Staff open a small door at the front of a delivery cart to reach fuses and a release handle. Design the door leaf. The datum is the cart's centreline at the hood's lower edge, seen from the front, with plus toward the hinge.

The opening is 124 x 170 mm, centred 132 mm up. Around it runs a foam gasket 5 mm wide and 5 mm thick, squeezed to 3 mm, which pushes back with about 80 N. The hinge pin is at +92.5; its 16 mm leaf, 225 mm long and centred 125 mm up, is welded behind the door. A single latch at -43, 196 mm up, has a 16 mm body with flats 14 mm apart.

A switch bezel begins at -95.5, and the hood is 250 mm high. Spray must stay out. Quantity: 20 a year.

One latch near the top has to hold the whole gasket, so the free lower corner is the problem. In 2.5 mm sheet I estimate that it lifts 0.6 mm, to be tested. Stiffness goes with the cube of thickness, so 1.2 mm sheet would lift about nine times as far. That is over 5 mm, more than the 2 mm of squeeze, and the seal would open.

A plain flat plate is then enough, without folded edges that hold dirt. It is laser-cut from stainless 304 and tumbled, which its size allows.

At 180 x 236 mm it covers the gasket and 13.5 mm of the hinge leaf's width, and stays 5.5 mm from the switch bezel. The corners have a 3 mm radius.

The latch hole is 16.2 mm with flats 14.2 mm apart, so the latch body cannot turn when the knob does.

The part in FreeCAD (millimetres):

```python
"""Door leaf; its origin is in the middle of its back face, on the cart's centreline and 125 mm above the hood's lower edge, with +X toward the hinge."""

import FreeCAD as App
import Part
from FreeCAD import Vector

HOOD_HEIGHT = 250
SOCKET_HOLE = 16.2
DOOR_WIDTH = 180
DOOR_HEIGHT = 236
DOOR_THICK = 2.5
LOCK_AT = (-43, 196)
LOCK_FLATS = 14

door = Part.makeBox(DOOR_WIDTH, DOOR_HEIGHT, DOOR_THICK, Vector(-DOOR_WIDTH / 2, -DOOR_HEIGHT / 2, 0))
corners = [e for e in door.Edges if abs(e.Length - DOOR_THICK) < 1e-6]
door = door.makeFillet(3, corners)

# double-D hole of a 16 mm cam lock
x, y = LOCK_AT[0], LOCK_AT[1] - HOOD_HEIGHT / 2
width, height = LOCK_FLATS + 0.2, SOCKET_HOLE + 1
hole = Part.makeCylinder(SOCKET_HOLE / 2, DOOR_THICK + 2, Vector(x, y, -1))
flats = Part.makeBox(width, height, DOOR_THICK + 2, Vector(x - width / 2, y - height / 2, -1))
door = door.cut(hole.common(flats))

result = door
Part.show(result)
```
